On top of a 3D printer's frame, one part has to hold the foot of the spool's arm and the sensor that notices when filament runs out.

Measure from the machine's middle and from the top bar's upper face and centreline. The bar is 20 mm deep, with a slot for M4 nuts along its top. The arm's flat right side is 57.5 mm left of the middle. Two M4 bolts cross it 13 mm up, 2 mm ahead of the centreline and 14 mm behind it. The arm hooks on the bar itself, but the spool, 11 N, hangs 55 mm to the right of the arm's middle and tries to tip it sideways.

The sensor is 32 mm wide, 42 mm long and has two M3 holes, 20 mm apart across and 30 mm along. Its back's lower edge is centred 16 mm left of the middle, 46 mm ahead and 7 mm up. It leans back 28° from upright, in line with the filament. 3,000 a year.

The part needs three faces: one on the bar, one beside the arm and one behind the sensor. A single sheet with two bends gives all three and keeps the sensor in line with the spool. It is 2.5 mm S235 steel, laser-cut, bent and powder coated.

The base lies on the bar, with two 4.5 mm holes 22 mm apart over the slot. At its left edge a cheek, 33 mm long and 21 mm high, is bent up against the arm. The spool's sideways moment is 11 x 55 = 605 N mm. On the cheek's modulus of 34 mm³ that makes 18 MPa.

In front, the base reaches 32 mm beyond the bar. There a tab, 36 mm wide, is bent by 118° instead of 90°, which gives the sensor its 28° lean. The tab is 42 mm long past its bend, the same as the sensor, and backs it fully. The base's rear right corner is cut off at a slant.

The part in CadQuery (millimetres):

```python
"""Spool base. x = 0 is the machine's middle and z = 0 the top bar's upper face; y points to the rear, and the bar's centreline is at y = 67."""

import cadquery as cq

CLEAR = {2: 2.4, 3: 3.4, 4: 4.5, 5: 5.5}  # clearance holes
PLATE_T = 2.5
BEND = 2 * PLATE_T  # outer radius of a bracket's bend
CELL = 20
FOOT_H = 15
BASE_H = 40
BASE_TOP = FOOT_H + BASE_H
UPRIGHT_Y, UPRIGHT_L = 67, 670
TOP_Z = BASE_TOP + UPRIGHT_L + CELL / 2
ARM_X = -73
ARM_W = 31
ARM_BOLTS, SPOOL_BASE_X, SENSOR_TILT, SENSOR_Y = [(65, 758), (81, 758)], (-46, -24), 28, 25
NOZZLE = (-16, -6, 585)
SENSOR, SENSOR_SCREWS = (32, 42, 16), [(-10, 6), (10, 36)]
SPOOL_BASE_LEFT = ARM_X + ARM_W / 2 + BEND


def flange(origin, way, angle, u0, u1, length, hole_d, holes, corner=2.0):
    """A leg bent up off the sheet to the left of a line. Its sketch has x along that line and y = 0 at the bend's end."""
    origin, way, up = cq.Vector(*origin), cq.Vector(*way), cq.Vector(0, 0, 1)
    bend = (
        cq.Workplane(cq.Plane(origin, way, way.cross(up)))
        .moveTo((u0 + u1) / 2, PLATE_T / 2)
        .rect(u1 - u0, PLATE_T)
        .revolve(angle, (0, BEND), (1, BEND))
    )
    axis = origin + up * BEND
    leg = (
        cq.Workplane(cq.Plane(origin, way, up))
        .polyline([(u0, 0), (u1, 0), (u1, length - corner), (u1 - corner, length), (u0 + corner, length), (u0, length - corner)])
        .close()
        .pushPoints(holes)
        .circle(hole_d / 2)
        .extrude(PLATE_T)
        .rotate(axis, axis + way, angle)
    )
    return bend.union(leg)


left, right, front, rear = SPOOL_BASE_LEFT, NOZZLE[0] + SENSOR[0] / 2 + 2, UPRIGHT_Y - CELL / 2, 90

base = (
    cq.Workplane("XY")
    .polyline([(left, front), (right - SENSOR[0] - 4, front), (right - SENSOR[0] - 4, SENSOR_Y), (right, SENSOR_Y), (right, front + CELL), (left + 12, rear), (left, rear)])
    .close()
    .pushPoints([(x, UPRIGHT_Y) for x in SPOOL_BASE_X])
    .circle(CLEAR[4] / 2)
    .extrude(PLATE_T)
)

cheek = flange(
    (left, 0, 0), (0, 1, 0), 90,
    front, rear, 16,
    CLEAR[4], [(y, z - TOP_Z - CELL / 2 - BEND) for y, z in ARM_BOLTS],
    corner=4,
)

tab = flange(
    (0, SENSOR_Y, 0), (-1, 0, 0), 90 + SENSOR_TILT,
    -right, SENSOR[0] + 4 - right, SENSOR[1],
    CLEAR[3], [(-NOZZLE[0] - x, y) for x, y in SENSOR_SCREWS],
)

result = base.union(cheek).union(tab)
```
